A camera drone carries each rear motor on an arm clamped in its body. Both sides should use the same piece. Distances run from the motor axis, inward across the frame and forward.

- Motor: four M3 screws on a 19 mm circle, and an 8 mm hole for the shaft end. It lifts 40 N.
- A TPU guard with a landing foot is stretched over the motor pad and hooks over its outer point.
- The clamp plates are 8 mm apart. Their M4 screw is 156.5 mm inward and 149.6 forward, with a rounded ear of 8 mm radius. An M3 screw is 170 inward and 160 forward.
- The opposite arm begins at the frame's centre line, 182 mm inward.
- Screw heads under the electronics begin 167.9 mm forward.
- A 4.2 mm driver must pass vertically at 169.3 inward, 148.8 forward.
- Hard landings are normal, and low mass matters.
- The workshop has no carbon- or glass-epoxy sheet. It needs 2,000 arms a year.

Routed 8 mm aluminium 6061-T6 fills the clamp gap. At about 110 g the arm weighs twice as much as one in phenolic laminate, which would be too limber. The piece is flat with equal chamfers on both faces, so turning it over makes the other side's arm.

The span is 16 mm wide. From 108 mm along the arm its rear edge opens by 8.6 degrees, because the bending moment keeps growing. Two windows take mass out of the spread root, and the inner one also lets the driver through. The root stops 0.2 mm short of the centre line and 1.4 mm short of the screw heads.

The motor pad widens to about 27 mm around the screws and runs to a rounded point 36 mm past the axis, with a small window inside.

The weak section is at the M4 hole, where 16 mm of width remains: 40 x 216.5 / (16 x 8² / 6) = 51 MPa. That is about a fifth of the 240 MPa at which 6061-T6 yields, and about half its fatigue strength of 97 MPa. For phenolic it would be about the long-term limit.

Stiffness decides the material. With phenolic's modulus of about 7,000 MPa, 40 N would lift the motor by about 40 x 216.5³ / (3 x 7,000 x 16 x 8³ / 12) = 28 mm and tilt it by about 11 degrees, which upsets the flight control. With aluminium's 69,000 MPa the same outline bends about 3 mm and tilts the motor by about 1 degree.

CAD program (FreeCAD, mm):

```python
"""Rear arm, as it lies on the left side.

The solid's origin is the motor axis at the lower face; x (u) runs outward along the arm, y (v) toward the tail.
Points of the frame have x = 0 on its centre line, +x to the left and +y toward the tail; the motor is at REAR_MOTOR.
"""

import math
import FreeCAD as App
import Part
from FreeCAD import Vector

M3_CLEAR = 3.2
M4_CLEAR = 4.2
ARM_T = 8  # aluminium 6061-T6 plate; phenolic laminate would be too limber
REAR_MOTOR, REAR_SWEEP = (182, 165), 43.7
REAR_EAR_U = -216.5
ARM_HALF, ARM_CHAMFER = 8, 0.5
MOTOR_CIRCLE, MOTOR_RELIEF = 19, 8  # 19 mm M3 pattern of 28xx to 33xx motors
MOTOR_PAD = [(-26, ARM_HALF, 25), (-5, 13.7, 4), (0, 10.4, 2.2), (5, 13.7, 4), (21, 9.6, 30), (40, 0, 3.5)]
TIP_WINDOW = [(11.3, -4.3, 2), (22.7, -1.4, 1.6), (22.7, 1.4, 1.6), (11.3, 4.3, 2)]
STRUT_U, STRUT_BLEND = -108, 60
REAR_STRUT = 8.6
REAR_WINDOWS = [[(-139, 4.6, 1.2), (-139, 7.4, 1.2), (-188.5, 14.5, 1.2), (-175, 4.6, 2)],
                [(-186.5, 4.6, 1.2), (-205, 17.3, 2), (-222, 19.8, 2), (-231, 6.8, 2), (-213, 6.8, 4), (-207, 4.6, 4)]]
ROOT_GAP, REAR_ROOT_Y = 0.2, -1.5  # the roots end just short of the centre line
STACK_Y = -21
POST_X = 12
SHORT_POST_Y = (STACK_Y - 26, STACK_Y + 26)


def outline(points):
    """A face from its corners; a corner's third number is its radius."""
    corners = [Vector(p[0], p[1], 0) for p in points]
    arcs = []
    for i, corner in enumerate(corners):
        radius = points[i][2]
        back = (corners[i - 1] - corner).normalize()
        ahead = (corners[(i + 1) % len(corners)] - corner).normalize()
        half_angle = back.getAngle(ahead) / 2
        setback = radius / math.tan(half_angle)
        middle = corner + (back + ahead).normalize() * (radius / math.sin(half_angle) - radius)
        arcs.append((corner + back * setback, middle, corner + ahead * setback))
    edges = []
    for i, arc in enumerate(arcs):
        edges.append(Part.LineSegment(arcs[i - 1][2], arc[0]).toShape())
        edges.append(Part.Arc(*arc).toShape())
    return Part.Face(Part.Wire(edges))


def both_flanks(half):
    """Corners of an outline that is symmetric about an arm's axis."""
    return [*[(p[0], -p[1], *p[2:]) for p in half if p[1]], *reversed(half)]


def square(pitch, y):
    return [(sx * pitch / 2, y + sy * pitch / 2) for sy in (-1, 1) for sx in (1, -1)]


def xy(placement, x, y):
    at = placement.multVec(Vector(x, y, 0))
    return at.x, at.y


def edge_at(arm, u, v, opening, x=None, y=None):
    """Where an arm's edge, which leaves (u, v) toward the root, crosses that x or y of the frame."""
    (x0, y0), (x1, y1) = xy(arm, u, v), xy(arm, u - 1, v + math.tan(math.radians(opening)))
    t = (x - x0) / (x1 - x0) if y is None else (y - y0) / (y1 - y0)
    return x0 + t * (x1 - x0), y0 + t * (y1 - y0)


REAR_ARM = App.Placement(Vector(*REAR_MOTOR, 0), App.Rotation(Vector(0, 0, 1), REAR_SWEEP))
MOTOR_HOLES = square(MOTOR_CIRCLE / math.sqrt(2), 0)


def arm_body(arm, root_corners, windows, ear_u, post_y):
    root = [(*xy(arm.inverse(), *p), 2) for p in root_corners]
    up = Vector(0, 0, ARM_T)
    body = outline([*both_flanks(MOTOR_PAD), (STRUT_U, ARM_HALF, STRUT_BLEND), *root]).extrude(up)
    body = body.makeChamfer(ARM_CHAMFER, [e for e in body.Edges if e.BoundBox.ZLength < 0.01])

    cutters = [outline(window).extrude(up) for window in (TIP_WINDOW, *windows)]
    cutters.append(Part.makeCylinder(MOTOR_RELIEF / 2, ARM_T))
    for x, y in [*MOTOR_HOLES, xy(arm.inverse(), POST_X, post_y)]:
        cutters.append(Part.makeCylinder(M3_CLEAR / 2, ARM_T, Vector(x, y, 0)))
    cutters.append(Part.makeCylinder(M4_CLEAR / 2, ARM_T, Vector(ear_u, 0, 0)))
    return body.cut(cutters)


root = [edge_at(REAR_ARM, STRUT_U, ARM_HALF, REAR_STRUT, x=ROOT_GAP), (ROOT_GAP, REAR_ROOT_Y), edge_at(REAR_ARM, 0, -ARM_HALF, 0, y=REAR_ROOT_Y)]

result = arm_body(REAR_ARM, root, REAR_WINDOWS, REAR_EAR_U, SHORT_POST_Y[1])
Part.show(result)
```
